Upper body of a round robot vacuum. It encloses lithium cells and the main board (flame class V-0), keeps small spills off the board, and must survive parcel drops. 200,000 a year.

Origin: body axis at the floor; x right, y back, z up.
- Chassis rim: radius 147, z 27. 2.9 mm screws from below: (±133.2, 33), (±57.3, 123), seats z 52.5; (±67, −99.3), z 47.6. Battery pocket's top, z 58.5, can prop you at (±65, −79.8).
- Bumper: moves back 4 mm; needs all beyond radius 132 ahead of the line from (±130, 2.4) to (±160, 14.4).
- Fascia: rests at z 78; 5.4 mm bosses end at z 72.5 at (±37.5, −87), (±84, −80), (±100, 70). Ahead of the hinge, within x ±52, it thickens down to z 76.6.
- Lid: radius 100 about y 20; hinge y −72, reaching down to z 73.4. Latch cut-out 10 x 8 at y 110.
- Bin lifts out: x −70 to 67, y −26 to 52.
- Fan, behind the bin: its hood, x ±36, reaches z 72.8 at y 54 to 56; its spout, x −6 to 19 and up to z 62, crosses y 130.6 to the exhaust. The chassis walls beside the fan, x −76 and 38, end at z 62.
- Wheel springs and their ears: up to z 77.5 at x ±88 to ±107, y −61 to 7. Drop switches: up to z 74.1 at (±94, −28.6).
- Button: 25 mm, y −100, pressing a board switch. The board spans x ±58, y −120 to −50.
- Skirt openings: exhaust 72 x 14 at the tail; switch 35.5 x 17 at 148°.

PC-ABS of class V-0 meets the flame rule and is tough for the drops. One moulding with 2.5 mm walls makes deck and skirt. At the front, where the bumper runs, the skirt stops at two end walls and only the deck's rim goes on.

The deck is sunk to z 76.2 under the lid, with a collar round the bin's opening. Over the board it stays closed: the hinges dip into a trough with its floor at z 73, and the button's hole has a collar rising to z 78, so a spill must climb it first.

Six long bosses take the chassis screws, and two posts stand on the battery pocket, so a hand on the deck does not bend it.

Fascia and shell shrink differently. The two seats by the hinges locate; the four far ones are slots that allow 0.6 mm each way. The farthest is 186 mm off, so 0.3% is covered.

The openings in the skirt have sides leaning 3°, where cavity and core shut without slides.

The part in CadQuery (millimetres):

```python
"""Top shell."""

import math
import cadquery as cq

SIDES = (-1, 1)
WALL = 2.5  # chassis, top shell and lid
PANEL = 2  # doors, ducts and inner walls
DRAFT = 0.6
RIB, LEAD_IN = 1.3, 0.3
ROOT_R = 1
THIN_ROOT_R = 0.75
SHUT_OFF = 3  # edges along which the mould's halves shut on each other lean so far
SMALL, MEDIUM, LARGE = (2.2, 1.75, 2.5, 5), (2.6, 2.05, 2.9, 5.4), (2.9, 2.3, 3.2, 6)
HEIGHT = 81
BODY_R = 147
SEAM_Z = 27
NOTCH = ((130, 2.4), (160, 14.4))  # the line on which the rear rim ends
FLANGE_TOP = 24
REAR_SCREWS = [(s * x, y) for x, y in ((133.2, 33), (57.3, 123)) for s in SIDES]
FRONT_SCREWS = [(s * 67, -99.3) for s in SIDES]
REAR_WELL_Z = 50
GRILLE_X = 36.3
GRILLE_TOP = 41
EXHAUST_X, EXHAUST_Y, SPOUT_GAP = (-10.5, 38), 130.6, 0.5  # the chamber that leads from the fan's spout to the grille
RIB_PITCH = 19
RIB_Y = 50
FAN_BAY, FAN_BAY_TOP = (-4 * RIB_PITCH, 2 * RIB_PITCH), 62
POCKET_FRONT = -79.8
POCKET_TOP = 56.5
CASE_X = 88
PIVOT = (-56.5, FLANGE_TOP)
DROP = 22
EAR_TIP = (-57, 74)
EAR_W = 7
BAY = (86.6, 107.4, 125.4, -62.2, -38.4, 33.9)  # wheel bay: inboard, beside the pivot, outboard; front, ahead of the tyre, rear
SPRING_END_Y = 1
BUMPER_TOP = 78
TAB_Z = 44.8
DECK_R = 138
SHELL_NOSE_R = 131
SHELL_RIBS = (22, 50, 80)
NOSE_RIM_Z = BUMPER_TOP - 2 * WALL
SHELL_POSTS = [(s * 65, POCKET_FRONT) for s in SIDES]  # stand on the battery pocket
FASCIA_SCREWS, FASCIA_FOOT = [(s * x, y) for x, y in ((84, -80), (100, 70), (37.5, -87)) for s in SIDES], 72.5
FASCIA_FLOAT = 0.6  # each way, in the far seats
LID_Y, LID_R, LID_FRONT, TRAY_Z = 20, 100, -64, 76.2
HINGES = (12.5, 37.5)
HINGE_W = 17
HINGE_Y = -72
HINGE_END = HINGES[-1] + HINGE_W / 2
FASCIA_TAPER_Y = -110
LATCH_Y = 110
TROUGH_Z = 73  # floor of the closed trough under the hinges
BUTTON_Y, BUTTON_D = -100, 25
BUTTON_SEAT, COLLAR_D, COLLAR_TOP = 75.6, 17, BUMPER_TOP  # the shell's seat under the button, and the collar that keeps spills out of its hole
PORT_ANGLE = 148
PORT_R = 141.3
PORT_W = 34
PORT_H = 17
BIN_X, BIN_FRONT, BIN_REAR, BIN_CORNERS = 62.8, -25, 51.5, (22, 10)
WELL_TOP = 52
OUTLET_X = 30
FAN = (-24, 96)
VOLUTE_TOP = 60
SPOUT_X = (20, 41)


def polar(r, angle, at=(0, 0)):
    return at[0] + r * math.cos(math.radians(angle)), at[1] + r * math.sin(math.radians(angle))


def rise(run, angle):
    return run * math.tan(math.radians(angle))


def dropped(point):
    """Where a point of the swing arm lies when the wheel hangs free."""
    y, z = point[0] - PIVOT[0], point[1] - PIVOT[1]
    return polar(math.hypot(y, z), math.degrees(math.atan2(z, y)) - DROP, PIVOT)


EAR_LOW = dropped(EAR_TIP)
DROP_SWITCH = (CASE_X + 6, EAR_LOW[0] + EAR_W / 2 + 6.1)


def rect(x0, x1, y0, y1):
    return [(x0, y0), (x1, y0), (x1, y1), (x0, y1)]


def grown(corners, by):
    """A counterclockwise polygon with all its sides moved outward."""
    points = [cq.Vector(*corner) for corner in corners]
    normals = [(b - a).normalized().cross(cq.Vector(0, 0, 1)) for a, b in zip(points[-1:] + points[:-1], points)]
    return [(p + (m + n) * (by / (1 + m.dot(n)))).toTuple()[:2] for p, m, n in zip(points, normals, normals[1:] + normals[:1])]


def prism(corners, z0, z1, draft=DRAFT, r=0):
    """An extrusion that has the polygon's size at z0 and narrows toward z1; a negative draft widens it."""
    if draft < 0:  # extruded from the wide end, so that sharp corners stay sharp
        growth = rise(abs(z1 - z0), -draft)
        corners, r = grown(corners, growth), r + growth if r else 0
        z0, z1, draft = z1, z0, -draft
    plan = cq.Sketch().face(cq.Wire.makePolygon([cq.Vector(*corner) for corner in corners], close=True))
    if r:
        plan = plan.vertices().fillet(r)
    return cq.Workplane("XY", origin=(0, 0, z0)).placeSketch(plan).extrude(z1 - z0, taper=draft)


def discs(d, places, z0, z1, draft=DRAFT):
    return cq.Workplane("XY", origin=(0, 0, z0)).pushPoints(places).circle(d / 2).extrude(z1 - z0, taper=draft)


def roots(part, z):
    """The edges at which walls hang from a roof at that height."""
    hanging = [edge for face in part.faces().vals() if min(corner.Z for corner in face.Vertices()) < z - 0.01 for edge in face.Edges()]
    roof = part.faces("-Z").filter(lambda face: abs(face.Center().z - z) < 0.001)
    return [edge for edge in roof.edges().vals() if any(edge.isSame(other) for other in hanging)]


def rooted(part, wall, foot, r=ROOT_R):
    """A wall or post that runs into a shell and ends inside its skin, with a radius along its root."""
    wall = wall.intersect(shell_form(1.2))
    old = cq.Compound.makeCompound(part.edges().vals() + wall.edges().vals())

    def is_root(edge):
        middle = edge.positionAt(0.5)
        return middle.z > foot + 0.1 and cq.Vertex.makeVertex(*middle.toTuple()).distance(old) > 0.001

    return part.union(wall).edges().filter(is_root).fillet(r)


def turned(profile):
    """A profile of (radius, z), revolved about the upright axis."""
    return cq.Workplane("YZ").polyline(profile).close().revolve()


def bosses(screw, places, tip, root):
    return discs(screw[3], places, tip, root, -DRAFT)


def pilots(screw, places, mouth, floor):
    return discs(screw[1], places, mouth, floor)


def front_half(r, top, inset=0):
    """All that lies ahead of the rear rim's ends and outside a radius."""
    (x0, y0), (x1, y1) = ((x, y + 1.08 * inset) for x, y in NOTCH)
    inner = 2 * x0 - x1
    side = prism([(inner, 2 * y0 - y1), (inner, -170), (x1, -170), (x1, y1)], SEAM_Z, top, -DRAFT)
    core = turned([(0, SEAM_Z), (r, SEAM_Z), (r - rise(top - SEAM_Z, DRAFT), top), (0, top)])
    return prism(rect(-150, 150, -170, y0), SEAM_Z, top, -DRAFT).union(side).union(side.mirror("YZ")).cut(core)


def bin_well(grow, ends):
    x, front, rear = BIN_X + grow + ends, BIN_FRONT - grow, BIN_REAR + grow
    near, far = (corner + 0.59 * grow + ends for corner in BIN_CORNERS)
    half = [(x - near, front), (x, front + near), (x, rear - far), (x - far, rear)]
    return prism([*half, *((-a, b) for a, b in reversed(half))], WELL_TOP + 1, TRAY_Z, -DRAFT, 4 + grow)


def exhaust_walls():
    """Three walls round the fan's spout and the grille; the right one goes on over the fan's bay."""
    (left, right), half, front = EXHAUST_X, RIB / 2, RIB_Y + RIB_PITCH - PANEL / 2
    return (
        prism(rect(left - half, right, EXHAUST_Y - half, EXHAUST_Y + half), SEAM_Z, HEIGHT, -DRAFT)
        .union(prism(rect(left - half, left + half, EXHAUST_Y, BODY_R), SEAM_Z, HEIGHT, -DRAFT))
        .union(prism(rect(right - half, right + half, front, BODY_R), SEAM_Z, HEIGHT, -DRAFT))
    )


def at_spout(grow, thickness):
    return rect(FAN[0] + SPOUT_X[0] - PANEL - grow, FAN[0] + SPOUT_X[1] + PANEL + grow, EXHAUST_Y - thickness / 2, EXHAUST_Y + thickness / 2)


def shell_form(inset):
    form = turned([(0, SEAM_Z), (BODY_R - inset, SEAM_Z), (BODY_R - 1.1 - inset, BUMPER_TOP - inset), (0, BUMPER_TOP - inset)])
    return form.edges("%CIRCLE").edges(">Z").fillet(7 - inset)


def bumper_room():
    """At the front the bumper takes the skirt's place."""
    return front_half(SHELL_NOSE_R + 1, BUMPER_TOP)


def front_window():
    """The opening between the skirt's two end walls, under the deck's front rim."""
    return turned([(0, SEAM_Z), (DECK_R - 1.5, SEAM_Z), (SHELL_NOSE_R + 1, NOSE_RIM_Z), (0, NOSE_RIM_Z)])


def tray(grow, z0, z1, draft):
    """The deck is sunk under the lid, and under the thick part of the fascia."""
    x = HINGE_END + 7.5 + grow
    plane = cq.Plane(origin=(0, LID_Y, z0), xDir=(0, -1, 0), normal=(0, 0, 1))
    lid = cq.Workplane(plane).circle(LID_R + 0.5 + grow).extrude(z1 - z0, taper=draft)
    return lid.union(prism(rect(-x, x, FASCIA_TAPER_Y + 4 - grow, LID_FRONT + 8), z0, z1, draft, 3 + grow))


def skirt_notches():
    """For the exhaust grille and for the switch plate."""
    half = PORT_W / 2 + 0.3 + rise(PORT_H / 2, SHUT_OFF)
    grille = prism(rect(-GRILLE_X, GRILLE_X, BODY_R - 10, BODY_R + 2), SEAM_Z, GRILLE_TOP + 0.2, SHUT_OFF)
    grille = grille.cut(discs(2 * (BODY_R - WALL - 0.7), [(0, 0)], SEAM_Z, GRILLE_TOP + 0.2, -DRAFT))
    port = prism(rect(PORT_R - 4, BODY_R + 2, -half, half), SEAM_Z, SEAM_Z + PORT_H + 0.15, SHUT_OFF)
    return grille.union(port.rotate((0, 0, 0), (0, 0, 1), PORT_ANGLE))


def trough(grow, z0, z1):
    plan = rect(-HINGE_END - 5.5 - grow, HINGE_END + 5.5 + grow, HINGE_Y - 8 - 1.5 * grow, HINGE_Y + 5.5 + grow)
    return prism(plan, z0, z1, -DRAFT, 2 + grow)


def fascia_slots(width, z0, z1, draft=DRAFT):
    """The two bosses by the hinges locate the fascia. The four far ones sit in slots that point there, and take up what the two mouldings shrink apart."""
    middle = FASCIA_SCREWS[-1][1]
    slots = cq.Workplane("XY", origin=(0, 0, z0))
    for x, y in FASCIA_SCREWS[:4]:
        slots = slots.pushPoints([(x, y)]).slot2D(2 * FASCIA_FLOAT + width, width, math.degrees(math.atan2(y - middle, x)))
    return slots.extrude(z1 - z0, taper=draft)


def walled_shell():
    """Deck and skirt with the walls that hang under them."""
    floor, (left, right), front = TRAY_Z - WALL, FAN_BAY, RIB_Y + RIB_PITCH - PANEL / 2
    shell = shell_form(0).cut(shell_form(WALL))
    shell = rooted(shell, front_half(SHELL_NOSE_R - 1.5, HEIGHT, PANEL), SEAM_Z)  # ends of the skirt, and the rim that joins them
    shell = shell.cut(front_window())
    # the exhaust chamber, whose right wall goes on over the fan's bay; that bay's left wall; ribs; the fascia's far seats
    shell = rooted(shell, exhaust_walls(), SEAM_Z)
    shell = shell.cut(prism(rect(right - 3, right + 3, front - 3, EXHAUST_Y - RIB / 2), SEAM_Z, FAN_BAY_TOP + 1))
    shell = shell.cut(prism(at_spout(SPOUT_GAP, 4), VOLUTE_TOP + PANEL + SPOUT_GAP, SEAM_Z, -DRAFT))
    bay_wall = prism(rect(left - PANEL / 2, left + PANEL / 2, front, BODY_R), FAN_BAY_TOP + 1, HEIGHT, -DRAFT)
    shell = rooted(shell, bay_wall, FAN_BAY_TOP + 1)
    rib = prism(rect(126, BODY_R, -RIB / 2, RIB / 2), FAN_BAY_TOP + 1, HEIGHT, -DRAFT)
    ribs = cq.Workplane("XY")
    for angle in SHELL_RIBS:
        ribs = ribs.union(rib.rotate((0, 0, 0), (0, 0, 1), angle)).union(rib.rotate((0, 0, 0), (0, 0, 1), 180 - angle))
    shell = rooted(shell, ribs, FAN_BAY_TOP + 1, THIN_ROOT_R)
    foot = FASCIA_FOOT - PANEL
    shell = rooted(shell, fascia_slots(MEDIUM[3] + 4.6 + 2 * rise(HEIGHT - foot, DRAFT), HEIGHT, foot), foot)
    shell = shell.union(tray(PANEL, floor, TRAY_Z, -DRAFT))
    shell = shell.newObject(roots(shell, floor)).fillet(ROOT_R)
    return rooted(shell, bin_well(2.4 + PANEL, 7.5), WELL_TOP + 1)  # collar of the bin well


floor, ceiling = TRAY_Z - WALL, BUMPER_TOP - WALL
button = [(0, BUTTON_Y)]
posts = (
    discs(BUTTON_D + 5 + 2 * PANEL, button, floor, HEIGHT, -DRAFT)
    .union(trough(1.6, TROUGH_Z - 1.6, HEIGHT))
    .union(discs(MEDIUM[3] + 4.6, FASCIA_SCREWS[4:], FASCIA_FOOT - PANEL, HEIGHT, -DRAFT))
    .union(bosses(LARGE, REAR_SCREWS, REAR_WELL_Z + WALL, HEIGHT))
    .union(bosses(LARGE, FRONT_SCREWS, TAB_Z + 2.8, HEIGHT))
    .union(bosses(SMALL, SHELL_POSTS, POCKET_TOP + PANEL, HEIGHT))
    .intersect(shell_form(1.2))
)

shell = (
    walled_shell()
    .union(posts)
    .cut(bumper_room())
    .cut(tray(0, BUMPER_TOP, TRAY_Z, 1))
    .cut(bin_well(2.4, 7.5))
    .cut(prism(rect(-OUTLET_X - 7.5, OUTLET_X + 7.5, BIN_REAR, BIN_REAR + 7), WELL_TOP + 1, floor))  # for the fan's hood
)

# over the main board the tray is closed: a trough for the hinges, and a collar that rises inside the button
shell = (
    shell.cut(trough(0, TROUGH_Z, BUMPER_TOP))
    .cut(discs(BUTTON_D + 5, button, BUTTON_SEAT, BUMPER_TOP, -DRAFT))
    .union(discs(COLLAR_D + 2.6, button, COLLAR_TOP, BUTTON_SEAT, -DRAFT))
    .cut(discs(COLLAR_D, button, COLLAR_TOP, floor, -DRAFT))
)

# windows for the wheel springs and the latch
spring_windows = (
    prism(rect(BAY[0], BAY[1] + PANEL, BAY[3], SPRING_END_Y + 8), ceiling, BUMPER_TOP, 0, 2)
    .mirror("YZ", union=True)
    .cut(discs(2 * (LID_R + 1 + PANEL), [(0, LID_Y)], ceiling, BUMPER_TOP, 0))
)
x, y = DROP_SWITCH
switch_room = prism(rect(x - 7.2, x + 7.2, y - 6, y + 6), floor, floor + 0.9, 0, 1).mirror("YZ", union=True)
shell = (
    shell.cut(spring_windows)
    .cut(switch_room)  # room for the drop switches
    .cut(prism(rect(-5, 5, LATCH_Y - 4, LATCH_Y + 4), floor, TRAY_Z, 0))
)

seat_d = MEDIUM[3] + 0.5
shell = (
    shell.cut(fascia_slots(seat_d, BUMPER_TOP, FASCIA_FOOT))
    .cut(fascia_slots(seat_d + 2 * LEAD_IN, BUMPER_TOP, BUMPER_TOP - 2 * LEAD_IN, 45))
    .cut(discs(seat_d, FASCIA_SCREWS[4:], TRAY_Z, FASCIA_FOOT))
    .cut(discs(seat_d + 2 * LEAD_IN, FASCIA_SCREWS[4:], TRAY_Z, TRAY_Z - 2 * LEAD_IN, 45))
    .cut(discs(2.4, SHELL_POSTS, POCKET_TOP + PANEL, ceiling - 1))  # cored out
    .cut(fascia_slots(MEDIUM[2], FASCIA_FOOT - PANEL, FASCIA_FOOT, 0))
    .cut(discs(MEDIUM[2], FASCIA_SCREWS[4:], FASCIA_FOOT - PANEL, FASCIA_FOOT, 0))
    .cut(pilots(LARGE, REAR_SCREWS, REAR_WELL_Z + WALL, REAR_WELL_Z + 21))
    .cut(pilots(LARGE, FRONT_SCREWS, TAB_Z + 2.8, TAB_Z + 22))
    .cut(skirt_notches())
)

result = shell
```
